Middle section of a small double-acting air cylinder. A piston slides in it and a cap closes each end. Sizes are from the bore axis and from each end face.
- Bore 12 mm, 10 bar, proof 15 bar; a rubber seal rubs at 500 mm/s
- 24 mm between the caps' faces
- Cap spigots: 15.95 mm across, stepped to 14.5 mm between 1.8 and 3.1 mm deep. The step's 14 x 1 mm O-ring needs a 16 mm wall and a floor at 3.2 mm
- Four M7 x 1 screws per end on an 18 mm square, 8.7 mm deep, each pulling up to 4.4 kN; M3 screws pass right through
- Switch slots along three sides: 6.6 mm wide from 9.5 to 12.8 mm out, 5.6 mm wide from 13.2 mm
- Fourth side: a flat 15.2 mm out, for a 7 mm wide label
- All within a 35 mm square
- 20,000 a year

The section is the same from end to end and has three undercut slots, so I extrude it in 6063-T6, with the bore and screw holes under size. Each length is sawn, faced, bored, tapped and anodised, which gives the seal a hard surface.

The outside is 29 mm square. Its corners are rounded at 5.5 mm about the screws, which leaves 2 mm of wall outside the M7 threads. Between bore and slot floor there is 3.5 mm. The thinnest wall is 1.2 mm, between the 16 mm counterbores and the screw threads, where 15 bar makes only 1.5 × 8 / 1.2 = 10 MPa.

The threads are tapped 10.5 mm deep, and their 6 mm core holes run through for the M3 screws. At 4.4 kN the thread shears at about 4,400 / (π × 7 × 8.7 / 2) = 46 MPa.

Bore and counterbores open with steep lead-ins, 0.3 mm wide a side. The fitted O-ring is about 16.5 mm across and the mouth is 16.6 mm, so it enters without being cut.

The model, in CadQuery:

```python
"""Barrel."""

import math
import cadquery as cq

BORE = 12
LENGTH, CAP_L = 48, 12
BARREL_L = LENGTH - 2 * CAP_L
BARREL_W, CAP_W = 29, 28.4
PITCH = 18  # mounting square at both ends
LAND_H, LAND_W, LAND_FOOT, LAND_R = 1, 8.4, 10, 0.6  # raised land on the port side; its height is that on the caps
PORT_FACE = CAP_W / 2 + LAND_H  # level along caps and barrel, so that a fitting's hexagon swings clear
SLOT_W, SLOT_MOUTH, SLOT_FLOOR = 6.6, 5.6, 9.5  # slots for size 8 proximity switches; floor measured from the axis
LIP_ROOT, LIP_EDGE, SLOT_R = 12.8, 13.2, 0.3
SLOT_ANGLES = (-90, 0, 90)
BARREL_BREAK = 0.2
REGISTER_D, REGISTER_L = 16, 3.2  # 16 H8 counterbore at each end, for a cap's spigot
SEAL_LEAD, SEAL_LEAD_ANGLE = 0.3, 60  # lead-ins of bore and counterbores
TIE_THREAD = 7
TIE_CORE = 6
TIE_DEPTH = 10.5
CORNERS = [(x * PITCH / 2, y * PITCH / 2) for x, y in ((1, 1), (-1, 1), (-1, -1), (1, -1))]


def extrusion(width, length):
    """Rounded square with the port land on -x and a switch slot in each other face."""
    half = width / 2
    land = (
        cq.Workplane("XY")
        .polyline([(-half, -LAND_FOOT / 2), (-half, LAND_FOOT / 2), (-PORT_FACE, LAND_W / 2), (-PORT_FACE, -LAND_W / 2)])
        .close()
        .extrude(length)
    )
    body = (
        cq.Workplane("XY")
        .box(width, width, length, centered=(True, True, False))
        .edges("|Z")
        .fillet(half - PITCH / 2)
        .union(land)
        .edges("|Z")
        .filter(lambda e: e.Center().x < 0 and abs(e.Center().y) < LAND_FOOT / 2 + 0.1)
        .fillet(LAND_R)
    )
    side = [(SLOT_FLOOR, SLOT_W / 2), (LIP_ROOT, SLOT_W / 2), (LIP_EDGE, SLOT_MOUTH / 2), (width, SLOT_MOUTH / 2)]
    slot = cq.Workplane("XY").polyline([(x, -y) for x, y in side] + side[::-1]).close().extrude(length)
    for angle in SLOT_ANGLES:
        body = body.cut(slot.rotate((0, 0, 0), (0, 0, 1), angle))
    return (
        body.edges("|Z")
        .filter(lambda e: e.Center().x > -SLOT_W and min(abs(e.Center().x), abs(e.Center().y)) < SLOT_W / 2 + 0.1)
        .fillet(SLOT_R)
    )


barrel = extrusion(BARREL_W, BARREL_L).faces("|Z").edges().chamfer(BARREL_BREAK)

# bore with a register at each end
lead = SEAL_LEAD / math.tan(math.radians(SEAL_LEAD_ANGLE / 2))
bore_end = [
    (0, 0),
    (REGISTER_D / 2 + SEAL_LEAD, 0),
    (REGISTER_D / 2, lead),
    (REGISTER_D / 2, REGISTER_L),
    (BORE / 2 + SEAL_LEAD, REGISTER_L),
    (BORE / 2, REGISTER_L + lead),
]
bore = (
    cq.Workplane("XZ")
    .polyline(bore_end + [(r, BARREL_L - z) for r, z in bore_end[::-1]])
    .close()
    .revolve(360, (0, 0, 0), (0, 1, 0))
)
barrel = barrel.cut(bore)

# tie threads
barrel = barrel.faces(">Z").workplane(origin=(0, 0, 0)).pushPoints(CORNERS).hole(TIE_CORE)
for end in ("<Z", ">Z"):
    barrel = (
        barrel.faces(end)
        .workplane(origin=(0, 0, 0))
        .pushPoints(CORNERS)
        .cskHole(TIE_THREAD, TIE_THREAD + 2 * BARREL_BREAK, 90, TIE_DEPTH)
    )

result = barrel
```
